Design the clear window over each eye of a small robot whose body is a ball of 48 mm radius; it must continue the ball's surface. Measured from the ball's centre along the eye's axis, the shell's opening is a cone 27.2 mm across at the surface, narrowing inward by 12° a side. At 45.0 mm stands the rim of a white cup, 23.8 mm inside and 26 outside. In the cup lies a loose coloured dish, 23.6 mm across, with its edge level with the rim; the window must keep it from lifting out without hiding more of it than necessary. The robot rolls over on hard floors and is knocked by pets. Each robot has two eyes, so 400,000 a year.

This piece is window, outer skin and lid at once. Polycarbonate takes the knocks and moulds clear; both faces of the tool are polished, and the gate is on the edge, where the shell hides it. Its stub is cut flush, since the gap there is only 0.05 mm.

The outside is the ball's own 48 mm radius and the inside is 46.8 about the same centre. The 1.2 mm skin is therefore even and hardly distorts the eye behind it. The edge is a cone that follows the opening with 0.05 mm a side for glue.

At the edge the skin thickens into a skirt that ends flat at 45.0 and stops on the cup's rim, which sets the lens flush. The skirt's inner diameter is 22.6 mm, so it laps the loose dish by 0.5 mm all round: enough to shut it in, and only its outermost edge is covered.

CAD program (FreeCAD, mm):

```python
"""Eye lens. The clear dome over an eye, flush with the shell. Its skirt stops on the cup's rim and shuts the coloured dish in."""

import math
import FreeCAD as App
import Part
from FreeCAD import Vector

BALL_R = 48
DRAFT = 0.7
SEAT_TAPER = 12
EYE_D = 27.2
EYE_FACE = 45
EYE_SKIN = 1.2
CUP_BORE_R = 11.9
EYE_LAP = 0.5
BOND, SLIP = 0.05, 0.1  # a side: in bonded seats, and in loose ones


def slope(length, angle=DRAFT):
    return length * math.tan(math.radians(angle))


def dome(radius):
    """A ball about the origin, which is the centre of the robot's ball; Z runs outward along the eye's axis."""
    return Part.makeSphere(radius).rotated(Vector(0, 0, 0), Vector(1, 0, 0), 90)


def post(d, z0, z1):
    """A round boss or core pin that is d across at z0 and narrows toward z1."""
    length = z1 - z0
    return Part.makeCone(d / 2, d / 2 - slope(length), length, Vector(0, 0, z0))


def seat_radius(diameter, z):
    """The radius at z of the shell's tapered opening, which has that diameter at the ball's face."""
    return diameter / 2 - slope(math.sqrt(BALL_R ** 2 - diameter ** 2 / 4) - z, SEAT_TAPER)


def seat_cone(diameter, inset=0, z0=40, z1=50):
    return Part.makeCone(seat_radius(diameter, z0) - inset, seat_radius(diameter, z1) - inset, z1 - z0, Vector(0, 0, z0))


lens = seat_cone(EYE_D, BOND, z0=EYE_FACE).common(dome(BALL_R))
lens = lens.cut(post(2 * (CUP_BORE_R - SLIP - EYE_LAP), EYE_FACE - 1, BALL_R).common(dome(BALL_R - EYE_SKIN)))

result = lens
Part.show(result)
```
